A gripper's push rod moves two finger couplers through this part. Datum: midway between the coupler pins; x across, y depth, z up; mm.

- Pins: 2 mm, along y, at x ±11; couplers 2.8 thick with 3.1 long bushes, lower eye radius 3, leaning outward 19° to 64° from vertical
- Rod: from below; its end is a 4.2 x 5.2 key, corners R1.3, 1.7 long, ending at z 4.7; M3 thread in it
- At the lowest position the actuator's nose, 12.6 x 10.4, corners R1.5, centred at x 1.1, reaches up to z 2.8
- Covers: faces at y ±9.5, each with a vertical groove 6 wide and 1.5 deep; acetal shoes in the grooves guide the part
- Load: 100 N on the rod; in a jam it all goes to one coupler, with 203 N sideways
- 500 a year

The actuator's nose rises between the pins, so the part is a stirrup: a hub over the rod and two beams that pass beside the nose. The opening is 15.6 x 11.2 mm and leaves at least 0.3 mm all round, the least at two corners.

The beams are 1.4 mm wide and 6 mm high. In a jam each carries 50 N, 7 mm from the hub: 350 / 8.4 = 42 MPa in bending, plus 101 / 8.4 = 12 MPa from the sideways force. That force enters at the coupler's slot, up to 4.7 mm from the beam's middle, so it also bends the beam flatwise: 101 x 4.7 / 1.96 = 242 MPa. Together that is 296 MPa at most. I choose 7075-T6 aluminium, which yields at about 500 MPa.

The hub has a 1.5 mm deep socket for the rod's key and 1.5 mm of metal under the M3 screw's head. Its ends at y ±9 have sockets for the shoes' tongues. They sit at pin height, so the sideways force passes straight across.

Slots of 3.2 mm hold the couplers. The pin holes narrow at the far end to stop the pins, and set screws hold them. It is milled from front, rear, below and above.

The part in CadQuery (millimetres):

```python
"""Crosshead. A stirrup: its hub sits on the rod's key, and its two beams carry the pins beside the servo's nose.

It is drawn lying down from the brief's datum: the brief's z is Y here, and its y is -Z.
"""

import cadquery as cq

CROSSHEAD_PIN_X = 11  # gives the servo's 16 mm stroke
SLIP = 0.04  # widens the socket, so that the rod's key slides in
LEAD_IN = 0.3
M3_CLEAR = 3.2
PIN_SLIP_D = 2.02
SLOT_WIDTH = 3.2
SET_D = 1.6
CROSSHEAD_HEIGHT, CROSSHEAD_WIDTH, CROSSHEAD_FORK_X = 6, 14, 5.5
HUB_LENGTH, HUB_WIDTH, HUB_Z = 8, 18, (3.2, 6.2)  # its underside and top, above the pins
NOSE_ROOM = (15.6, 11.2, 2.05)  # the servo's nose enters it as the fingers close
ROD_KEY = (4.2, 5.2)
ROD_KEY_RADIUS = 1.3
ROD_SOCKET = 1.5
CROSSHEAD_PIN_LENGTH, CROSSHEAD_STOP_D, CROSSHEAD_SET_Z = 12, 1.7, 4
SHOE_TONGUE = (5.2, 3.6)
SHOE_SOCKET = 3.6


def crosshead_forks():
    return (
        cq.Workplane("XZ")
        .pushPoints(pins)
        .slot2D(2 * (CROSSHEAD_PIN_X - CROSSHEAD_FORK_X), SLOT_WIDTH)
        .extrude(CROSSHEAD_HEIGHT, both=True)
    )


def shoe_sockets():
    return (
        cq.Workplane("XY")
        .workplane(offset=HUB_WIDTH / 2 - SHOE_SOCKET)
        .slot2D(*SHOE_TONGUE)
        .extrude(SHOE_SOCKET)
        .mirror("XY", union=True)
    )


def rod_key(play=0):
    return (
        cq.Workplane("XZ", origin=(0, HUB_Z[0], 0))
        .rect(ROD_KEY[0] + play, ROD_KEY[1] + play)
        .extrude(-ROD_SOCKET)
        .edges("|Y")
        .fillet(ROD_KEY_RADIUS + play / 2)
    )


def nose_room():
    length, width, radius = NOSE_ROOM
    return cq.Workplane("XY").box(length, 2 * HUB_Z[0], width).edges("|Y").fillet(radius)


pins = [(-CROSSHEAD_PIN_X, 0), (CROSSHEAD_PIN_X, 0)]
hub_height = HUB_Z[1] + CROSSHEAD_HEIGHT / 2
hub = cq.Workplane("XY").box(HUB_LENGTH, hub_height, HUB_WIDTH).translate((0, HUB_Z[1] - hub_height / 2, 0))
head = (
    cq.Workplane("XY")
    .slot2D(2 * CROSSHEAD_PIN_X + CROSSHEAD_HEIGHT, CROSSHEAD_HEIGHT)
    .extrude(CROSSHEAD_WIDTH / 2, both=True)
    .union(hub)
    .cut(shoe_sockets())
)
tongue_x, tongue_y = SHOE_TONGUE[0] / 2, SHOE_TONGUE[1] / 2
head = (
    head.faces("<Z or >Z")
    .edges(cq.selectors.BoxSelector((-tongue_x - 0.1, -tongue_y - 0.1, -HUB_WIDTH), (tongue_x + 0.1, tongue_y + 0.1, HUB_WIDTH)))
    .chamfer(LEAD_IN)
)
head = head.cut(nose_room()).cut(crosshead_forks())

pin_face = cq.Workplane("XY", origin=(0, 0, CROSSHEAD_WIDTH / 2))
head = (
    head.copyWorkplane(pin_face)
    .pushPoints(pins)
    .cskHole(PIN_SLIP_D, PIN_SLIP_D + 2 * LEAD_IN, 90, (CROSSHEAD_WIDTH + CROSSHEAD_PIN_LENGTH) / 2)
    .copyWorkplane(pin_face)
    .pushPoints(pins)
    .hole(CROSSHEAD_STOP_D)
)
set_holes = (
    cq.Workplane("XZ", origin=(0, 0, CROSSHEAD_SET_Z))
    .pushPoints(pins)
    .circle(SET_D / 2)
    .extrude(-CROSSHEAD_HEIGHT)
)
head = head.cut(set_holes).cut(rod_key(SLIP))
key_x, key_z = ROD_KEY[0] / 2 + 0.1, ROD_KEY[1] / 2 + 0.1
head = (
    head.edges(cq.selectors.BoxSelector((-key_x, HUB_Z[0] - 0.1, -key_z), (key_x, HUB_Z[0] + 0.1, key_z)))
    .chamfer(LEAD_IN)
    .copyWorkplane(cq.Workplane("ZX", origin=(0, HUB_Z[1], 0)))
    .hole(M3_CLEAR)
)

result = head
```
